- Closes the top of the sheet-metal shroud in front of a laser cutting head, against dust.
- Shroud: 2 mm steel, three-sided and open to the rear; 188 wide and 166.5 deep outside, with 15 mm chamfers at the two front corners. Its rear edge and its middle are the datum.
- An energy chain, 72 wide, rises through the top from 16.5 to 62.5 ahead of the rear edge. The mast behind it is 80 wide. Both move up and down with the head.
- To change a window, the shroud is lifted 8 and drawn off forwards, while chain and mast stay where they are.
- The roof carries no load.

The way the shroud comes off decides the shape. A closed hole round the chain would trap it, so the opening is a notch that runs out through the rear edge, and the shroud can be drawn forwards past chain and mast.

The notch is 86 mm wide, which leaves 3 mm beside the mast and 7 beside the chain. It is 66.5 mm deep, so 4 mm stay free in front of the chain. Some dust can enter there; it is the price of a moving chain.

The rest is a flat 2 mm blank in DC01, laser cut, without folds. It lies inside the shroud, flush with its upper edge, and follows the inner outline: 184 mm wide and 164.5 deep, with the chamfered corners rounded to 2 mm. It is welded in and powder coated together with the shroud.

CAD program (build123d, mm):

```python
"""Shroud roof. The shroud's middle is x = 0 and its rear edge y = 894.5, with y growing to the rear; its upper edge is z = 1495."""

import math
from build123d import *

SHEET = 2
BEAM_FRONT = 1050
CARRIAGE_X = 191
BAND_LOW = 350
CHAIN_FLOOR_T = 5
TRAY_TOP = 1030
HOUSING_Y = (BEAM_FRONT - 155, BEAM_FRONT + 490)
HOUSING_TOP = 1495
SHROUD_HALF = 94
SHROUD_FRONT = BEAM_FRONT - 322
SHROUD_CHAMFER = 15
CHAINS = {"Y": (100, 54, 190, 75, 1395, 280), "X": (110, 42, 169, 62, 565, 330), "Z": (72, 46, 165, 62, 155, 142)}
Y_CHAIN_X = 1096
X_CHAIN_Y = BEAM_FRONT + 410
Z_CHAIN_Y = BEAM_FRONT - 30
CHAIN_WALL = 4
ANCHOR_T = 5
UP = (0, 0, 1)
LEFT = (-1, 0, 0)
RIGHT = (1, 0, 0)
BACK = (0, 1, 0)
CUT = Mode.SUBTRACT


def level(z):
    return Plane.XY.offset(z)


def both(half, middle=0):
    return middle - half, middle + half


def seats(way, xs, ys, zs):
    """Places on a grid whose z axes point along way: where screw heads bear."""
    xs, ys, zs = ([v] if isinstance(v, (int, float)) else v for v in (xs, ys, zs))
    return [Plane((x, y, z), z_dir=way).location for x in xs for y in ys for z in zs]


def carried(places, inner):
    return [a * b for a in places for b in inner]


def rect(u0, u1, v0, v1, r=0, mode=Mode.ADD):
    with Locations(((u0 + u1) / 2, (v0 + v1) / 2)):
        if r:
            RectangleRounded(abs(u1 - u0), abs(v1 - v0), r, mode=mode)
        else:
            Rectangle(abs(u1 - u0), abs(v1 - v0), mode=mode)


def rounded(points, radii):
    """An outline whose corners, given by their number, are rounded."""
    with BuildSketch() as outline:
        Polygon(*points, align=None)
        for k, r in radii.items():
            fillet(outline.vertices().sort_by_distance((*points[k], 0))[0], r)
    return outline.sketch


CHAIN_AT = {"Y": Plane((Y_CHAIN_X, 2855, BAND_LOW + CHAIN_FLOOR_T + ANCHOR_T + 27 + CHAINS["Y"][2]), x_dir=BACK, z_dir=RIGHT).location,
            "X": Plane((CARRIAGE_X - 640, X_CHAIN_Y, TRAY_TOP + ANCHOR_T + 21 + CHAINS["X"][2]), x_dir=LEFT, z_dir=BACK).location,
            "Z": Plane((CARRIAGE_X, Z_CHAIN_Y, 1595), x_dir=UP, z_dir=RIGHT).location}
TONGUES = {k: carried([CHAIN_AT[k]], seats(BACK, -run - 15, r - h / 2 + CHAIN_WALL, both(w / 2 - 8))) for k, (w, h, r, _, run, _) in CHAINS.items()}
MAST_Y = TONGUES["Z"][0].position.Y + CHAIN_WALL


def shroud_line(inset=0):
    half, front, corner = SHROUD_HALF - inset, SHROUD_FRONT + inset, SHROUD_CHAMFER - inset * (1 - math.tan(math.radians(22.5)))
    return [(-half, HOUSING_Y[0] - 0.5), (-half, front + corner), (corner - half, front), (half - corner, front), (half, front + corner), (half, HOUSING_Y[0] - 0.5)]


with BuildPart() as roof:
    with BuildSketch(level(HOUSING_TOP - SHEET)):
        add(rounded(shroud_line(SHEET), dict.fromkeys(range(1, 5), SHEET)))
        rect(*both(43), MAST_Y - CHAINS["Z"][1] - 4, HOUSING_Y[0] + 10, 4, CUT)
    extrude(amount=SHEET)

result = roof.part
```
